Each planet gear in a bicycle's hub motor turns on a fixed pin that stands out from a steel carrier; with three to a motor, thirty are needed a year. The carrier is 8 mm thick and has an 8.00 mm hole for each pin, and nothing may stand out behind it. Heights count from its front face. The planet runs from 1 to 21 mm and holds two 608 bearings (8 x 22 x 7 mm) between 4 and 18 mm. A turning flange passes at 23 mm. At peak torque the planet pushes sideways on its pin with 603 N, centred at 11 mm. The pin must also keep the planet from sliding off, in grease at up to 70 °C.

The pin is a cantilever, so bending at the carrier's face settles it: 603 N x 11 mm on an 8 mm section gives 130 MPa. C45 as delivered takes that, and a lathe makes the whole piece from bar.

The root is 8.04 mm in diameter and pressed into the 8.00 mm hole, flush with the back. An 11.6 mm collar, 4 mm long, stops on the carrier's face and sets the height of the first bearing. It is smaller than the bearing's inner ring, so it can't rub on the seal or the outer ring.

Both bearings share one seat, 0.006 mm tight. Right behind them a 7.6 mm groove, 0.9 mm wide, takes a standard 8 mm circlip, which holds the planet on. The pin ends 20.5 mm above the carrier and so clears the turning flange by 2.5 mm.

The part in CadQuery (millimetres):

```python
"""Planet pin, upright on the Z axis; the carrier's front face lies at z = -40."""

import cadquery as cq

LEAD = 0.5  # lead-in chamfer
PRESS = 0.04
SEAT_FIT = 0.01
SMALL_SEAT_FIT = 0.006
GEAR_LOW, GEAR_W, PLANET_BEARINGS_W = -39, 20, 14  # each planet runs on two 608 bearings
CARRIER_T = 8
CARRIER_TOP = GEAR_LOW - 1
PLANET_BEARING_Z = GEAR_LOW + (GEAR_W - PLANET_BEARINGS_W) / 2


def journal(bore):
    """The radius of a shaft under a pressed inner ring."""
    return (bore + (SEAT_FIT if bore > 10 else SMALL_SEAT_FIT)) / 2


CIRCLIP_Z = PLANET_BEARING_Z + PLANET_BEARINGS_W
PLANET_PIN = [
    (0, CARRIER_TOP - CARRIER_T),
    (4 + PRESS / 2, CARRIER_TOP - CARRIER_T),
    (4 + PRESS / 2, CARRIER_TOP),
    (5.8, CARRIER_TOP),
    (5.8, PLANET_BEARING_Z),
    (journal(8), PLANET_BEARING_Z),
    (journal(8), CIRCLIP_Z),
    (3.8, CIRCLIP_Z),
    (3.8, CIRCLIP_Z + 0.9),
    (journal(8), CIRCLIP_Z + 0.9),
    (journal(8), CIRCLIP_Z + 2.5),
    (0, CIRCLIP_Z + 2.5),
]

pin = (
    cq.Workplane("XZ")
    .polyline(PLANET_PIN)
    .close()
    .revolve(360, (0, 0, 0), (0, 1, 0))
    .faces("<Z or >Z")
    .edges()
    .chamfer(LEAD)
)

result = pin
```
